A frame round the top of a floating vehicle's box hull, on which a removable lid seals. Datum: x from the centreline, y from the hull's front face.

- Sits on thin 5052 aluminium walls whose outside measures 140 x 236 mm with 5 mm corners; watertight all round.
- The lid's foot lands on it, metal to metal. The foot is 6.2 mm wide along the edges and reaches 8.5 mm round each lid screw. It holds a sponge gasket that tolerates little waviness.
- Four M4 lid screws at x ±62, y 8 and y 222, into closed nuts that this frame carries in 5.4 mm holes.
- A tray 116 mm wide and 122 mm long must pass through the opening.
- Immersion to 1 m.
- 150 a year.

A flat sealing face and a weld to thin walls work against each other, because welding warps the frame. I therefore cut it by laser from 3.04 mm 5052 plate, weld it on, and only then face it to 1.9 mm, flat within 0.05.

The frame is 8 mm wide, which leaves 1.8 mm beyond the lid's 6.2 mm foot for play and weld error, and still opens 124 mm for the 116 mm tray. At each screw it widens into a pad that reaches 9 mm inward from the screw's centre, half a millimetre more than the foot above it. The pads run out into the hull's corners, and 3 mm fillets ease the opening where they meet the straight sides. Between a left and a right pad only 106 mm stay open, so the tray goes in between the front and rear pairs, where the full 124 mm runs for 190 mm.

CAD program (CadQuery, mm):

```python
"""Hull flange. It is welded on thicker, and then faced flat within 0.05. The hull's front face lies at y = 62 here; z = 0 is the top of the walls."""

import math
import cadquery as cq

SIDES = (1, -1)  # left, right
CLINCH_HOLE = {2.5: 4.2, 3: 4.2, 4: 5.4}
FLANGE_T = 1.9
HULL_W = 140
HULL_Y = (62, 298)
HULL_R = 5
HULL_L, HULL_MID = HULL_Y[1] - HULL_Y[0], sum(HULL_Y) / 2
FLANGE_W = 8
LID_PAD_R = 8.5
LID_SCREWS = [(s * (HULL_W / 2 - FLANGE_W), y) for y in (HULL_Y[0] + FLANGE_W, HULL_Y[1] - 14) for s in SIDES]  # the rear pair stands 14 in, clear of the propeller pods that overhang the hull's rear


def screw_pads(radius, thickness):
    """A pad round each lid screw, which runs out into the hull's corner."""
    return (
        cq.Workplane("XY")
        .pushPoints([(x + math.copysign(FLANGE_W, x), y + math.copysign(FLANGE_W, y - HULL_MID)) for x, y in LID_SCREWS])
        .rect(2 * (FLANGE_W + radius), 2 * (FLANGE_W + radius))
        .extrude(thickness)
        .edges("|Z")
        .fillet(radius)
    )


def flange(thickness):
    """The frame that the lid seals on."""
    opening = (
        cq.Workplane("XY", origin=(0, HULL_MID, 0))
        .rect(HULL_W - 2 * FLANGE_W, HULL_L - 2 * FLANGE_W)
        .extrude(thickness)
        .cut(screw_pads(LID_PAD_R + 0.5, thickness))
        .edges("|Z")
        .filter(lambda e: abs(e.Center().x) > HULL_W / 2 - FLANGE_W - 0.01 or abs(e.Center().y - HULL_MID) > HULL_L / 2 - FLANGE_W - 0.01)
        .fillet(3)
    )
    return (
        cq.Workplane("XY", origin=(0, HULL_MID, 0))
        .rect(HULL_W, HULL_L)
        .extrude(thickness)
        .edges("|Z")
        .fillet(HULL_R)
        .cut(opening)
    )


thickness = FLANGE_T

result = (
    flange(thickness)
    .faces(">Z")
    .workplane(origin=(0, 0, 0))
    .pushPoints(LID_SCREWS)
    .hole(CLINCH_HOLE[4])
)
```
